- Carries the driven gear of a pump for adhesive at up to 190 °C. One per pump, 100 a year.
- Bearings: plain 12.00 mm bores, 13.5 mm deep, in two hardened plates that stand 16 mm apart.
- Gear: 15.94 mm wide, bore 12.00 mm, keyway 4 mm wide for a 4 x 4 x 12 mm key; its keyway floor lies 7.8 mm from the axis.
- Load: melt at 96 bar pushes the gear sideways with up to 4.3 kN, always from the same side, while the shaft turns at up to 70 rpm.
- The teeth drive the gear, so the key carries only bearing friction.

Since the push stays put while the shaft turns, every fibre is bent to and fro, and fatigue decides. With 2.15 kN at each bearing the moment at mid-gear is about 22.6 N m. Less the keyseat, the 12 mm section has 132 mm³ of modulus, so the stress is 171 MPa. The keyseat's ends raise this locally, so hardened tool steel O1 is right, and it also resists wear.

The shaft is turned, milled for the key, hardened and ground. Journals are 11.96 mm, which leaves 0.04 mm of play for a film of melt. The gear's seat is 12.02 mm, a light press, and stops 1 mm short of each plate so that it can't touch the bearings. The keyseat is 2.5 mm deep, which leaves 0.3 mm above the key. At 42 mm long the shaft has 1 mm of end room.

CAD program (CadQuery, mm):

```python
"""Idler shaft."""

import cadquery as cq

GEAR_W = 16
SHAFT_D = 12
KEY = 4
PLATE_T = 20
JOURNAL_L = 13
GEAR_KEY = (PLATE_T + GEAR_W / 2, 12)


def rod(d, z0, z1):
    return cq.Workplane("XY", origin=(0, 0, z0)).circle(d / 2).extrude(z1 - z0)


KEY_FLOOR, JOURNAL, GEAR_SEAT = SHAFT_D / 2 - 2.5, SHAFT_D - 0.04, SHAFT_D + 0.02
SHAFT_START, IDLER_END = PLATE_T - JOURNAL_L, PLATE_T + GEAR_W + JOURNAL_L
SEAT_Z = (PLATE_T + 1, PLATE_T + GEAR_W - 1)

z, length = GEAR_KEY
key = (
    cq.Workplane("YZ", origin=(KEY_FLOOR, 0, z))
    .slot2D(length, KEY, 90)
    .extrude(KEY)
)

shaft = (
    rod(JOURNAL, SHAFT_START, IDLER_END)
    .edges("%CIRCLE")
    .chamfer(0.8)
    .union(rod(GEAR_SEAT, *SEAT_Z))
    .cut(key)
)

result = shaft
```
